Background: four long steel beams reach out over the floor from under a robot. Their outer ends are open tube with a sawn edge, at shin height, where people walk and hoses drag.

What is needed:
- close the end of one beam for good, so that mortar and wash water stay out and no sharp edge is left;
- beam: mild steel tube, 60 x 160 mm outside, 6 mm wall, 9 mm outer corner radius, cut square;
- the beam has other holes, so air can escape while the end is being closed;
- withstand kicks and a knock from a pallet truck;
- stay inside the beam's outline, and take the same paint;
- 240 a year.

A plastic plug would be quick to fit, but a pallet truck can knock it out, and this end is to be closed for good. A welded steel plate costs little more at this size.

The plate is S235, laser-cut, 54 x 154 x 4 mm. The tube's opening is 48 x 148 mm, so the plate rests on the wall by 3 mm all round and cannot fall in. Nothing holds it sideways, so it is centred by eye, to an even step, before it is tacked. The other 3 mm of the wall stays bare as a step for a fillet weld, which then lies within the beam's outline and needs no grinding flush. The corners have a radius of 6 mm, which keeps that step even round the tube's 9 mm corners.

The laser leaves the plate's edges square, and a 3 mm weld leaves the last 1 mm of the plate's 4 mm bare. That would still be a sharp edge at shin height, so the front edge is rounded by 1 mm all round, down to where the weld begins. This is done while the plate is loose, and it is then tacked on with its rounded side out.

The tube's other holes let the hot air out, so the plate has no vent.

The model, in build123d:

```python
"""Beam cap."""

import math
from types import SimpleNamespace
from build123d import *

Z = Vector(0, 0, 1)


def polar(r, angle, about=(0, 0)):
    return about[0] + r * math.cos(math.radians(angle)), about[1] + r * math.sin(math.radians(angle))


def corners(x, y):
    return [(x, y), (-x, y), (-x, -y), (x, -y)]


BEAM = SimpleNamespace(w=60, h=160, wall=6, r=9)  # EN 10210 hollow sections
END_CAP_T = 4


def belt(circles, grow=0):
    """The face inside a belt laid round circles (x, y, r), which are listed anticlockwise."""
    circles = [(x, y, r + grow) for x, y, r in circles]
    if len(circles) == 1:
        return Face(Wire.make_circle(circles[0][2], Plane((*circles[0][:2], 0))))
    pairs = list(zip(circles, circles[1:] + circles[:1]))
    outward = [math.degrees(math.atan2(b[1] - a[1], b[0] - a[0]) - math.acos((a[2] - b[2]) / math.dist(a[:2], b[:2]))) for a, b in pairs]
    edges = []
    for (a, b), before, after in zip(pairs, outward[-1:] + outward, outward):
        edges.append(Edge.make_three_point_arc(*(polar(a[2], t, a) for t in (before, before + (after - before) % 360 / 2, after))))
        edges.append(Edge.make_line(polar(a[2], after, a), polar(b[2], after, b)))
    return Face(Wire(edges))


def oblong(w, h, r, at=(0, 0)):
    """The corner circles of a rounded rectangle."""
    return [(at[0] + x, at[1] + y, r) for x, y in corners(w / 2 - r, h / 2 - r)]


def plate(circles, thickness):
    extrude(belt(circles), thickness, Z)


with BuildPart() as cap:
    plate(oblong(BEAM.w - BEAM.wall, BEAM.h - BEAM.wall, BEAM.r - 3), END_CAP_T)
    fillet(cap.faces().sort_by(Axis.Z)[-1].edges(), 1)  # the front edge, which the 3 mm weld leaves bare

result = cap.part
```
